The round frame of an alternator rests on four feet, and each foot is joined to the frame by two supports. Design that support; 800 are needed a year.

Sizes count from the shaft's axis.

- The frame is a steel barrel, 820 mm across.
- The foot's upper face lies 417.3 mm below the axis. It runs from 240 to 555 mm sideways and is 150 mm long. The supports stand 55 mm either side of its middle.
- A spring isolator is bolted on 480 mm sideways, between the supports. It may push up with 14.7 kN.
- Braking at 0.8 g loads each of the eight feet under engine and alternator (about 6,200 kg) with 6,200 × 0.8 × 9.81 / 8 = 6.1 kN along the shaft.
- One part in eight must take an M8 earth screw, 440 mm sideways and 280 mm below the axis. All are to be alike.

Braking decides the thickness, because it bends the plates across their flat. The tallest free height between foot and barrel is 337 mm. Taking that for the whole rib, held at both ends, two ribs of 9.53 mm see 6,100 / 2 × 337 / 2 / (295 × 9.53² / 6) = 115 MPa, well under the 235 MPa yield of S235. The isolator's push lies in the plane of the plates, where they are far stiffer.

The edge toward the barrel is an arc of 410 mm radius that fits it. It gives 295 mm of weld length, from low under the barrel to 80 mm below the axis. The lower edge is 295 mm long and leaves about 10 mm of foot at each end for the weld. The outer edge slopes from a toe 25 mm high to a top 23 mm wide beside the barrel.

The outline is laser cut. Every rib is tapped M8, so one part serves all eight places, and 9.53 mm holds more than one diameter of thread.

The model, in build123d:

```python
"""Alternator foot rib."""

from build123d import *

WEB = 9.53
PAD = 12.7
X, Y, Z = Vector(1, 0, 0), Vector(0, 1, 0), Vector(0, 0, 1)
WAY = {"X": X, "Y": Y, "Z": Z}
CUT = Mode.SUBTRACT
SKID_H = 210
MOUNT_Y = 480
ISOLATOR_H = 120
CRANK_Z = 760
FOOT_DROP = CRANK_Z - SKID_H - ISOLATOR_H
BARREL_D = 820
FRAME_EARTH = (0, 440, -280)


def outline(corners):
    """A sketch through corners (u, v), or (u, v, radius) where rounded."""
    with BuildSketch() as shape:
        Polygon(*[c[:2] for c in corners], align=None)
        for u, v, *radius in corners:
            if radius:
                fillet(shape.vertices().sort_by_distance((u, v, 0))[0], radius[0])
    return shape.sketch


def prism(sketch, axis, start, end, mode=Mode.ADD, at=Location()):
    """A sketch extruded along an axis, from start to end."""
    plane = {"X": Plane.YZ.offset(start), "Y": Plane.XZ.offset(-start), "Z": Plane.XY.offset(start)}[axis]
    add([at * Solid.extrude(plane * face, WAY[axis] * (end - start)) for face in sketch.faces()], mode=mode)


def bosses(points, way, diameter, length, mode=Mode.ADD):
    add([Solid.make_cylinder(diameter / 2, length, Plane(origin=Vector(p), z_dir=way)) for p in points], mode=mode)


def drill(points, way, diameter, reach=10):
    """Holes through all that lies within reach of each point."""
    bosses([Vector(p) - way * reach for p in points], way, diameter, 2 * reach, CUT)


def about(middle, size):
    return middle - size / 2, middle + size / 2


z = PAD - FOOT_DROP
with BuildPart() as rib:
    prism(outline([(250, z), (MOUNT_Y + 65, z), (MOUNT_Y + 65, z + 25), (425, -80), (250, -80)]), "X", *about(0, WEB))
    drill([(0, 0, 0)], X, BARREL_D)
    drill([FRAME_EARTH], X, 8)

result = rib.part
```
